A low cart rolls on small castors that have to stand beside its legs, because its frame nearly touches the floor.

- Leg: steel, with a flat outer face 40 mm wide; the frame's lower edge is 27 mm above the floor.
- Castor: M8 threaded stem, 35 mm long; wheel 40 mm across and 15 mm wide, trailing the stem by 10 mm. It must swivel fully.
- The seat for the stem's washer is 49.6 mm above the floor.
- Load: about 250 N on the wheel at worst.
- The castor must be replaceable with a spanner.
- Needed: eight a year.

How far out must the stem stand? At the frame's lower edge, 27 mm up, the wheel still reaches 18.7 mm from its axle. With the 10 mm trail and half the width, its corner sweeps √(28.7² + 7.5²) = 29.7 mm. So the 8.5 mm hole lies 30 mm from the leg.

A short length of 45 x 45 x 4 angle does the job: one leg is welded upright to the cart, and the other takes the stem. It is 40 mm long, as wide as the face it is welded to.

With the wheel trailing outward, the load acts 40 mm from the cart, or 36 mm from the upright's inner face. That is 250 x 36 = 9 N m on a section of 107 mm3: 84 MPa, about a third of yield for S235. The nut has 26 mm from its axis to the upright, enough for a spanner. Sawing and one drilled hole complete it.

The model, in CadQuery:

```python
"""Castor bracket."""

import cadquery as cq

ANGLE = 40
TAB, TAB_T, STEM_AT, STEM_HOLE = 45, 4, 30, 8.5


def angle_section(w, h, t):
    return cq.Workplane("YZ").polyline([(0, 0), (w, 0), (w, t), (t, t), (t, h), (0, h)]).close()


def make_castor_bracket():
    bracket = angle_section(TAB, TAB, TAB_T).extrude(ANGLE / 2, both=True)
    stem_hole = cq.Workplane("XY").center(0, STEM_AT).circle(STEM_HOLE / 2).extrude(TAB_T)
    return bracket.cut(stem_hole)


result = make_castor_bracket()
```
